Users turn a pipette carousel, and lift it, by this grip on top of its neck. Heights are from the neck's top face.

- The neck is round, 16.4 mm in radius at the top, with a wall 2.5 mm thick there. It has four 3.8 mm holes at radius 10 mm and a 4.8 mm hole in the centre.
- A 4.2 × 16 mm thread-forming screw comes up through the centre hole from inside the neck.
- A separate cap, 64.8 mm across, closes the top and is welded on. It has a recess of 30.7 mm radius, 1.2 mm deep.
- Fingers must hook under the grip in gloves.
- Loads: 100 N lift and 800 N mm of torque, either way.
- Total height with the cap at most 30 mm.
- Wiped with 70% ethanol; colour must not wear off; no finishing line.
- 20,000 a year.

Torque and lift take separate paths. Four pins, 3.5 mm thick and 2.5 mm long, drop into the neck's holes: 800 N mm at 10 mm radius is 20 N on each, so the screw never has to resist turning. The lift goes into a central boss 16.5 mm high, deep enough for the 13.5 mm of screw beyond the neck's wall.

The outside starts flush with the neck and flares to 32.4 mm radius over 16 mm, an overhang of 16 mm for the fingers. Solid, it would sink in the mould, so it is an open shell in ASA, coloured through.

Round the open top stands a tongue 1.1 mm thick, 0.15 mm inside the cap's recess, which centres the cap. A ridge 0.4 mm high on the tongue gives ultrasonic welding a small edge to melt. All features face up or down, and the mould parts at the rim, without slides.

The model, in FreeCAD:

```python
"""Knob."""

import math

import FreeCAD as App
import Part
from FreeCAD import Vector

WALL = 2.5
PLAY = 0.15
NECK_TOP_R = 16.4
KNOB_R, KNOB_H, CAP_H, BRIM = 32.4, 16, 3.5, (28.5, 12.8)
KNOB_WALL, CAP_BORE_R, TONGUE = 2.2, 30.7, 1.1
DIRECTOR = 0.4
KEYS, KEY_R, KEY_D = 4, 10, 3.5  # pins that key the knob to the neck
KNOB_SCREW_D = 4.2
KNOB_BOSS_H = 16.5
FILLET, INNER_R = 0.8, 14


def arc(center, start, end):
    """The shorter arc around the center from start to end."""
    a, b = start - center, end - center
    middle = center + (a + b).normalize() * a.Length
    return Part.Arc(start, middle, end).toShape()


def polyline(*points):
    """Straight edges through the points (x, z)."""
    return Part.makePolygon([Vector(x, 0, z) for x, z in points]).Edges


tongue_r, tongue_top, pilot = CAP_BORE_R - PLAY, KNOB_H + CAP_H - KNOB_WALL, 0.4 * KNOB_SCREW_D
corner, root = Vector(NECK_TOP_R - 2, 0, KNOB_WALL), Vector(KNOB_SCREW_D + 0.1, 0, KNOB_WALL)

# flare, leaving the neck almost upright
neck, brim_start = Vector(NECK_TOP_R, 0, 0), Vector(BRIM[0], 0, BRIM[1])
chord, normal = brim_start - neck, Vector(1, 0, -0.02)
flare_center = neck + normal * (chord.dot(chord) / (2 * chord.dot(normal)))
flare = arc(flare_center, neck, brim_start)

# brim, tangent to the flare
spoke = brim_start - flare_center
curve = Part.BSplineCurve()
curve.interpolate(
    Points=[brim_start, Vector(KNOB_R, 0, KNOB_H)],
    InitialTangent=Vector(spoke.z, 0, -spoke.x).normalize(),
    FinalTangent=Vector(0.03, 0, 1).normalize(),
)
brim = curve.toShape()

# tongue with the energy director on top
director_x = tongue_r - TONGUE / 2
base = 1.5 * DIRECTOR / 2
tip = base - DIRECTOR / math.tan(math.radians(58))
tongue = polyline(
    (KNOB_R, KNOB_H),
    (tongue_r, KNOB_H),
    (tongue_r, tongue_top),
    (director_x + base, tongue_top),
    (director_x + tip, tongue_top + DIRECTOR),
    (director_x - tip, tongue_top + DIRECTOR),
    (director_x - base, tongue_top),
    (tongue_r - TONGUE, tongue_top),
    (tongue_r - TONGUE, KNOB_H - 1),
)

# inner arc and the fillet at its foot
inner_start = Vector(tongue_r - TONGUE, 0, KNOB_H - 1)
chord = corner - inner_start
inner_center = (inner_start + corner) * 0.5 + Vector(-chord.z, 0, chord.x).normalize() * math.sqrt(
    INNER_R**2 - (chord.Length / 2) ** 2
)
fillet_z = KNOB_WALL + FILLET
corner_center = Vector(
    inner_center.x - math.sqrt((INNER_R + FILLET) ** 2 - (fillet_z - inner_center.z) ** 2), 0, fillet_z
)
inner_end = inner_center + (corner_center - inner_center).normalize() * INNER_R
corner_floor = Vector(corner_center.x, 0, KNOB_WALL)

# fillet at the root of the screw boss
boss_top = Vector(KNOB_SCREW_D - 0.2, 0, KNOB_BOSS_H)
boss_side = (boss_top - root).normalize()
setback = FILLET / math.tan(math.acos(boss_side.x) / 2)
root_floor = root + Vector(setback, 0, 0)
root_side = root + boss_side * setback
root_center = root_floor + Vector(0, 0, FILLET)

section = Part.Wire(
    [flare, brim]
    + tongue
    + [
        arc(inner_center, inner_start, inner_end),
        arc(corner_center, inner_end, corner_floor),
        Part.LineSegment(corner_floor, root_floor).toShape(),
        arc(root_center, root_floor, root_side),
    ]
    + polyline(
        (root_side.x, root_side.z),
        (boss_top.x, boss_top.z),
        (0, KNOB_BOSS_H),
        (0, 0),
        (NECK_TOP_R, 0),
    )
)
knob = Part.Face(section).revolve(Vector(0, 0, 0), Vector(0, 0, 1), 360)
knob = knob.cut(Part.makeCone(pilot + 0.1, pilot - 0.1, KNOB_BOSS_H - 2))

pins = []
for i in range(KEYS):
    angle = 2 * math.pi * i / KEYS
    pins.append(
        Part.makeCylinder(KEY_D / 2, WALL, Vector(KEY_R * math.cos(angle), KEY_R * math.sin(angle), -WALL))
    )
knob = knob.multiFuse(pins)

result = knob
Part.show(result)
```
